The stator of a single-phase fan motor is a stack of identical sheets; design the sheet. The stack is about 6.3 mm long, and each fan has two.

- The stack is glued on a tube 6.2 mm across.
- Round it turns a four-pole magnet ring, bore 15.4 mm, anticlockwise at 12,000 rpm. The field reverses 800 times a second.
- Four coils, one a pole, each link 18 µWb. Each has 74 turns of 0.13 mm wire, wound in place through the slot openings.
- Insulation 0.6 mm thick, with 0.05 mm of play, lines every slot.
- The rotor must never rest on a dead point, and must always start the same way.
- A fixed magnetic sensor at the slots' nominal centre line should switch slightly early.
- Sheets must leave the tool already joined.
- Yearly need: sheets for 600,000 stacks.

A field that reverses 800 times a second calls for thin silicon steel: coated M270-35A strip, 0.35 mm, blanked in a progressive die, eighteen to a stack.

Four teeth, 2.2 mm wide, give 2.2 × 6.3 = 13.9 mm² each, so 18 µWb makes 1.3 T. The core is 8.1 mm across round a 6.3 mm bore. Its 0.9 mm ring carries half the flux each way, at 1.6 T.

The tooth faces follow a 7.25 mm radius struck 0.2 mm off centre. The gap to the magnet therefore runs from about 0.55 down to 0.3 mm across each tooth, and the rotor parks to one side of its dead point. The shoes are turned 5° forward, which makes the sensor switch early. Slot openings of 1.4 mm let the wire in.

Two half-sheared pegs, 0.82 mm across, press into the adjoining sheet's 0.8 mm recesses. They sit in two of the teeth and hold the stack together. In the die they point to the sheet blanked before, so with pegs on every sheet, each stack would also be joined to the one before. In the first sheet of every eighteen, a punch therefore pierces plain 0.8 mm holes in place of the pegs. The second sheet's pegs grip in these holes.

The model, in FreeCAD:

```python
"""Lamination."""

from math import sqrt
import FreeCAD as App
import Part
from FreeCAD import Vector

TUBE_D = 6.2
GLUE = 0.1
TEETH = 4
SHEET_T = 0.35
CORE_D, TOOTH_W, SHOE_R, SLOT_W, SHEET_FILLET = 8.1, 2.2, 6.5, 1.4, 0.25
POLE_R, POLE_SHIFT = 7.25, 0.2  # the wedge-shaped air gap parks the rotor past its dead point
SHOE_ANGLE = 5  # the shoes are turned forward, so that the Hall sensor switches early
PEG_D, PEG_H, PEG_R, PEG_GRIP = 0.8, 0.2, 6.1, 0.02

origin = Vector(0, 0, 0)
z_axis = Vector(0, 0, 1)

apex = SLOT_W / sqrt(2)
wedge = Part.Face(
    Part.makePolygon(
        [
            Vector(apex, 0, 0),
            Vector(apex + POLE_R, -POLE_R, 0),
            Vector(apex + POLE_R, POLE_R, 0),
            Vector(apex, 0, 0),
        ]
    )
).extrude(Vector(0, 0, SHEET_T))
wedge = wedge.rotated(origin, z_axis, SHOE_ANGLE)

# Half a turn keeps the seam of the cylinder off the shoe
pole_centre = Vector(0, POLE_SHIFT, 0)
pole = Part.makeCylinder(POLE_R, SHEET_T, pole_centre).rotated(pole_centre, z_axis, 180)
shoe = pole.cut(Part.makeCylinder(SHOE_R, SHEET_T)).common(wedge)
tooth = shoe.fuse(
    Part.makeBox((SHOE_R + POLE_R) / 2, TOOTH_W, SHEET_T, Vector(0, -TOOTH_W / 2, 0))
)

part = Part.makeCylinder(CORE_D / 2, SHEET_T)
part = part.multiFuse(
    [tooth.rotated(origin, z_axis, i * 360 / TEETH) for i in range(TEETH)]
).removeSplitter()
upright_edges = [e for e in part.Edges if e.BoundBox.ZLength > SHEET_T / 2]
part = part.makeFillet(SHEET_FILLET, upright_edges)
part = part.cut(Part.makeCylinder((TUBE_D + GLUE) / 2, SHEET_T))

# Half-sheared pegs lock each sheet in the next
peg_points = [Vector(PEG_R, 0, 0), Vector(-PEG_R, 0, 0)]
pegs = [Part.makeCylinder((PEG_D + PEG_GRIP) / 2, SHEET_T + PEG_H, p) for p in peg_points]
sockets = [Part.makeCylinder(PEG_D / 2, PEG_H, p) for p in peg_points]

# The first sheet of every eighteen has plain holes instead, which part its stack from the one before;
# this is one of the other seventeen
result = part.multiFuse(pegs).cut(sockets).removeSplitter()
Part.show(result)
```
